It closes the front of a slide's beam and holds the free end of the ball screw. x is from the beam's middle, z from its underside.

- Beam channel: 146 mm inside, floor at z 2; M5 screws come up at x ±40.
- Slide bed behind it: two 4 mm dowels stand out 5 mm at x ±55, z 7. They must set the screw true to the rails.
- Screw axis at x 0, z 33: bearing 10 × 26 × 8, with a 13.2 mm circlip in front of it. The screw grows with heat and must not be held lengthways.
- Front plate: M4 at x ±66, z 11 and 67.
- Cover: underside at z 77, M4 into each side at z 59.
- Rubber buffer on an M4 stud at x 19, z 33; it may take 900 N.
- Up to 15 mm of length along the beam.
- Yearly need: 150.

Almost every neighbour wants a thread or a seat in this block, so it is milled from 12 mm 6061 plate, 145.4 × 75 mm with 3 mm corners.

The channel is 146 mm inside, but a folded channel varies by a few tenths. A block of the full 146 mm would have no play, and could jam in it or be forced against its dowels. So the block is 145.4 mm wide, 0.3 less on each side; the cover's thin sides bend in that far under their screws.

The bearing seat is 26 mm wide and 9 deep. The ring is 8 wide, so it has 1 mm to slide as the screw grows. A 20 mm opening runs on to the front and clears the circlip.

One dowel enters a 4.02 mm hole. The other enters a slot, 4.04 × 5, that points at the first, so a small error in their distance can't jam them. Both are cut in the same set-up as the bearing seat, because that is what puts the screw parallel to the rails.

The M5 threads in the underside and the M4 threads in the sides sit at mid-thickness; those for front plate and buffer go right through.

The model, in FreeCAD:

```python
"""End block."""

import FreeCAD as App
import Part
from FreeCAD import Vector

REAR = Vector(0, 1, 0)
FRONT = Vector(0, -1, 0)
UP = Vector(0, 0, 1)
SIDES = (-1, 1)
PITCH = {3: 0.5, 4: 0.7, 5: 0.8, 6: 1.0}  # ISO metric coarse threads
LEAD_IN = 0.5
DOWEL_SLIP = 4.02
DOWEL_OUT = 5
DOWEL_SLOT = (5, 4.04)  # the second slip seat of each pair is a milled slot
SKIN = 1.0  # thickness of the beam's cover
FIT_UP = 0.3  # play on each side in the folded channel


def moved(points, x=0.0, y=0.0, z=0.0):
    return [p + Vector(x, y, z) for p in points]


BEAM_W = 150
BEAM_H = 78
BEAM_T = 2
BEAM_FRONT = -408
END_T = 12
END_SCREWS = [Vector(i * 66, BEAM_FRONT, BEAM_H / 2 + j * 28) for i in SIDES for j in SIDES]
END_BOLTS = [Vector(i * 40, BEAM_FRONT + END_T / 2, 0) for i in SIDES]
SKIRT_SCREW = (BEAM_FRONT + END_T / 2, 59)  # y, z
BUFFER_R = 19
BED_T = 10
BED_FRONT = BEAM_FRONT + END_T
BED_Z = BEAM_T + BED_T
FEED_AXIS_H = 21
FEED_Z = BED_Z + FEED_AXIS_H
END_DOWELS = [Vector(i * 55, BED_FRONT, BEAM_T + BED_T / 2) for i in SIDES]


def holes(part, points, way, d, depth):
    for p in points:
        part = part.cut(Part.makeCylinder(d / 2, depth, p, way))
    return part


def seat(part, point, way, d, depth):
    """A bore for a bearing, seal or pilot, with its lead-in."""
    part = holes(part, [point], way, d, depth)
    return part.cut(Part.makeCone(d / 2 + LEAD_IN, d / 2, LEAD_IN, point, way))


def tapped(part, points, way, d, depth):
    """Blind threads, drilled three pitches deeper."""
    part = holes(part, points, way, d, depth)
    return holes(part, points, way, d - PITCH[d], depth + 3 * PITCH[d])


def dowel_seats(part, pair, way, depth):
    """Slip seats for two dowels: a hole, and a slot that points at it."""
    first, second = pair
    part = holes(part, [first], way, DOWEL_SLIP, depth)
    length, width = DOWEL_SLOT
    r = width / 2
    along = (second - first).normalize()
    across = along.cross(way) * r
    a = second - along * (length / 2 - r)
    b = second + along * (length / 2 - r)
    slot = Part.Wire([
        Part.LineSegment(a - across, b - across).toShape(),
        Part.Arc(b - across, b + along * r, b + across).toShape(),
        Part.LineSegment(b + across, a + across).toShape(),
        Part.Arc(a + across, a - along * r, a - across).toShape(),
    ])
    return part.cut(Part.Face(slot).extrude(way * depth))


def floating_seat(part, point, way):
    """For a 6000 bearing whose outer ring may slide."""
    part = seat(part, point, way, 26, 9)
    return holes(part, [point], way, 20, END_T)


half = BEAM_W / 2 - BEAM_T - FIT_UP
end = Part.makeBox(2 * half, END_T, BEAM_H - SKIN - BEAM_T, Vector(-half, BEAM_FRONT, BEAM_T))
end = end.makeFillet(3, [e for e in end.Edges if abs(e.Length - END_T) < 1e-6])
end = floating_seat(end, Vector(0, BED_FRONT, FEED_Z), FRONT)
end = holes(end, END_SCREWS + [Vector(BUFFER_R, BEAM_FRONT, FEED_Z)], REAR, 4, END_T)  # M4
end = tapped(end, moved(END_BOLTS, z=BEAM_T), UP, 5, 12)
end = dowel_seats(end, END_DOWELS, FRONT, DOWEL_OUT + 1)
for i in SIDES:
    end = tapped(end, [Vector(i * half, *SKIRT_SCREW)], Vector(-i, 0, 0), 4, 9)

result = end
Part.show(result)
```
